Each flank of a crawler's watertight welded hull needs a wall that carries its running gear outdoors; 100 a year. Positions are x/z in mm, forward from the drive axis and up from the ground: belly outline −64/294, −54/100, 750/100, 852/150, 852/294; drive housing, 62 mm spigot at 0/170, four M8 on 85 at 45°, through the wall into the gearbox inside; arm stubs, 19.95 mm spigots at 308/154 and 544/154, four M6 on 48 at 45°; shock brackets, M6 at −46/−57, −4/−57, −29/2 from 173/250, 409/250, 647/242; roller posts, M6 at ±19/−98, 0/−27 from 258/295, 538/295; lifting eyes, M6 at ±9/−21 from 20/262, 705/298. At 831/194 an idler slide tilts 10° nose-down, with closed M10 weld nuts (12.3 mm pilots) at −84/0 and −12/±44 along/across it, and a 42 mm wide lug at 63 to 77, M6 at 70/±13, 13 mm nut behind; shocks push 1.2 kN each, the idler 3.3 kN.

Nearly everything on this wall is screwed on from outside, and the hull must stay tight. I therefore cut it from 6 mm S235: it welds to the belly, and an M6 thread tapped straight into it has six full turns. A 3 mm sheet would give three. There are 29 such threads, drilled and tapped in a jig after laser cutting. They run right through, and 27 of them open into the hull, so their screws go in with liquid thread locker, which also seals them.

The outline follows the belly, with 7 mm corners at its folds. The tension lug lies beyond the hull's nose, so the plate grows a 48 mm wide ear along the slide's 10° tilt to back the lug fully. A notch 8 mm long and 14 mm wide behind the lug gives the screw's nut its room.

The drive opening is 62.3 mm, so the housing drops in freely. The weld nuts' pilots get 12.5 mm holes. The arm stubs' spigots have only 0.05 mm of play in their 20 mm holes, so these two are laser-cut small and reamed in the jig. Powder coating follows welding, with the threads and the two reamed holes masked: 0.07 mm of powder all round would shut the stubs out.

The part in CadQuery (millimetres):

```python
"""Side plate, drawn flat: x runs forward from the drive axis, y up from the ground (the brief's z), and z through the thickness."""

import math
import cadquery as cq

CLEAR = {3: 3.4, 4: 4.5, 5: 5.5, 6: 6.6, 8: 9, 10: 11}  # ISO 273 clearance holes
WELD_NUT_PILOT = 12.5  # DIN 929, M10


def toward(start, length, degrees):
    return start[0] + length * math.cos(math.radians(degrees)), start[1] + length * math.sin(math.radians(degrees))


def heading(start, end):
    return math.degrees(math.atan2(end[1] - start[1], end[0] - start[0]))


def turned_about(point, centre, degrees):
    return toward(centre, math.dist(point, centre), heading(centre, point) + degrees)


BELT_T = 12
LUG_H = 13
ROAD_D = 110
ROAD_Z = ROAD_D / 2 + BELT_T + LUG_H
ROAD_WHEELS = [(234, ROAD_Z), (470, ROAD_Z), (726, ROAD_Z)]
SPROCKET, IDLER, ROLLERS = (0, 170), (831, 194), [(258, 295), (538, 295)]
HOUSING_PCD = 85
HOUSING_PILOT = 62
SIDE_T = 6
BELLY_T = 3
BELLY_R = 4
FRAME_T = 6
FLOOR_Z, HULL_TOP = 100, 300
WALL_TOP = HULL_TOP - FRAME_T
REAR_X, REAR_LEAN, CHIN_X, NOSE_X, NOSE_Z = -54, 3, 750, 852, 150
REAR_TOP_X = REAR_X - (WALL_TOP - FLOOR_Z) * math.tan(math.radians(REAR_LEAN))
TUB = [(REAR_TOP_X, WALL_TOP), (REAR_X, FLOOR_Z), (CHIN_X, FLOOR_Z), (NOSE_X, NOSE_Z), (NOSE_X, WALL_TOP)]
LIFT_EYES = [(20, 262), (705, 298)]  # bend of each lifting eye, to crane the robot and lash it down
LIFT_EYE_SCREWS = [(-9, -21), (9, -21)]
ARM_L = 105
ARM_ANGLE = 45
PIVOTS = [toward(wheel, ARM_L, ARM_ANGLE) for wheel in ROAD_WHEELS[:2]] + [IDLER]
EAR_R = 33
EAR_ANGLE = 45
STUB_PCD = 48
STUB_PILOT = 20
SHOCK_L = 150
SHOCK_LEANS = (24, 24, 31)
LOWER_EYES = [toward(wheel, EAR_R, heading(wheel, pivot) + EAR_ANGLE) for wheel, pivot in zip(ROAD_WHEELS, PIVOTS)]
UPPER_EYES = [toward(eye, SHOCK_L, 90 + lean) for eye, lean in zip(LOWER_EYES, SHOCK_LEANS)]
BRACKET_SCREWS = [(-46, -57), (-4, -57), (-29, 2)]
POST_SCREWS = [(-19, -98), (19, -98), (0, -27)]
SLIDE_ANGLE = -10
CLAMP_BACK = 84
GUIDE_X = -12
GUIDE_OFFSET = 44
LUG_X = 70
LUG_L = 14
LUG_W = 42
LUG_SCREWS = 26


def circle_of(count, diameter, start=45, centre=(0, 0)):
    return [toward(centre, diameter / 2, start + k * 360 / count) for k in range(count)]


def on_slide(along, across=0):
    return turned_about((IDLER[0] + along, IDLER[1] + across), IDLER, SLIDE_ANGLE)


def side_plate_threads():
    """Where the running gear and the lifting eyes are screwed to a side plate, all M6."""
    brackets = [(eye[0] + x, eye[1] + z) for eye in UPPER_EYES for x, z in BRACKET_SCREWS]
    posts = [(roller[0] + x, roller[1] + z) for roller in ROLLERS for x, z in POST_SCREWS]
    stubs = [spot for pivot in PIVOTS[:2] for spot in circle_of(4, STUB_PCD, centre=pivot)]
    lug = [on_slide(LUG_X, way * LUG_SCREWS / 2) for way in (-1, 1)]
    eyes = [(eye[0] + x, eye[1] + z) for eye in LIFT_EYES for x, z in LIFT_EYE_SCREWS]
    return brackets + posts + stubs + lug + eyes


SLIDE_BOLTS = [(-CLAMP_BACK, 0), (GUIDE_X, -GUIDE_OFFSET), (GUIDE_X, GUIDE_OFFSET)]
SLIDE = cq.Plane(origin=(*IDLER, 0), xDir=(*toward((0, 0), 1, SLIDE_ANGLE), 0), normal=(0, 0, 1))

# ear for the tension lug
ear = (
    cq.Workplane(SLIDE)
    .box(LUG_X + LUG_L / 2, LUG_W + 6, SIDE_T, centered=(False, True, False))
    .edges("|Z")
    .fillet(4)
)

# room for the tension screw's nut
nut_room = (
    cq.Workplane(SLIDE)
    .center(LUG_X - LUG_L / 2 - 8, 0)
    .box(8, 14, SIDE_T, centered=(False, True, False))
    .edges("|Z")
    .fillet(2)
)

plate = (
    cq.Workplane("XY")
    .polyline(TUB)
    .close()
    .extrude(SIDE_T)
    .edges("|Z and (not >Y)")
    .fillet(BELLY_R + BELLY_T)
    .union(ear)
    .cut(nut_room)
)

result = (
    plate.faces(">Z")
    .workplane(origin=(0, 0, 0))
    .pushPoints([SPROCKET])
    .hole(HOUSING_PILOT + 0.3)
    .pushPoints(circle_of(4, HOUSING_PCD, centre=SPROCKET))
    .hole(CLEAR[8])
    .pushPoints(PIVOTS[:2])
    .hole(STUB_PILOT)
    .pushPoints([on_slide(*bolt) for bolt in SLIDE_BOLTS])
    .hole(WELD_NUT_PILOT)
    .pushPoints(side_plate_threads())
    .hole(6)
)
```
